We need the ring that carries the lock nut's clamping force to the bearings of a ball screw in a glue dispensing machine.

Measure everything from the screw's shoulder. Two angular contact bearings sit on the 12 mm journal and end at 16 mm. Their inner rings measure 17.1 mm outside, and their outer rings begin at 17.7 mm and stand still. A fixed cap with a 23 mm bore covers the outer rings from 16 to 21 mm, and its screw heads stand out to 25 mm. The M12 × 1 thread starts at 20 mm and the journal ends at 36 mm. The lock nut is 8 mm long and 19 mm across flats, and a spanner must reach it outside the cap.

The screw turns at up to 3000 rpm and pushes with up to 1080 N either way. The nut's preload is added to that. The ring must not tilt the bearings. Indoor use, light oil. We build 600 a year.

The ring has to pass through the cap and press on the inner ring only. An outside diameter of 17 mm stays just inside the inner ring's 17.1 mm, so it can't rub on the outer ring, and it leaves 3 mm all round in the cap's bore.

The length is 6 mm. The cap takes up 5 mm, so the nut seats 1 mm outside it, at 22 mm. Its last 5 mm stand beyond the cap's screw heads, where a spanner can grip it. The nut then ends at 30 mm, well within the journal.

The bore is 12.1 mm. It slides over the journal and its thread without locating on them, so the faces alone decide how the nut bears.

The section is π/4 × (17² − 12.1²) = 112 mm². The peak thrust gives about 10 N/mm², which leaves C45 steel ample strength for the preload. The ring is turned from bar. Both faces are then ground, because a face out of parallel would tilt the inner rings. Blackening protects it without adding a thick coat.

The model, in build123d:

```python
"""Bearing spacer. z = 0 is the lock nut's seat, 22 mm from the screw's shoulder; z runs towards the bearings."""

import math
from collections import namedtuple
from build123d import *

Spindle = namedtuple("Spindle", "d thread journal journal_l end end_l ring bearing bearing_w spacer lip cap cap_pitch nut nut_l flange flat circle screw motor")
SPINDLE = Spindle(16, 392, 12, 36, 10, 15, 17.1, 28, 8, 6, 4, 5, 30, 28, 47, 48, 40, 38, 5, 84)  # 1610 ball screw on 7001 bearings


def rod(d, start, end, at=(0, 0), plane=Plane.XY, mode=Mode.ADD):
    """A cylinder along a plane's normal."""
    with Locations(plane.location * Pos(*at, (start + end) / 2)):
        Cylinder(d / 2, abs(end - start), mode=mode)


def bore(d, start, end, at=(0, 0), plane=Plane.XY):
    rod(d, start, end, at, plane, Mode.SUBTRACT)


spindle = SPINDLE

with BuildPart() as ring:
    rod(math.floor(spindle.ring), 0, spindle.spacer)
    bore(spindle.journal + 0.1, 0, spindle.spacer)

result = ring.part
```
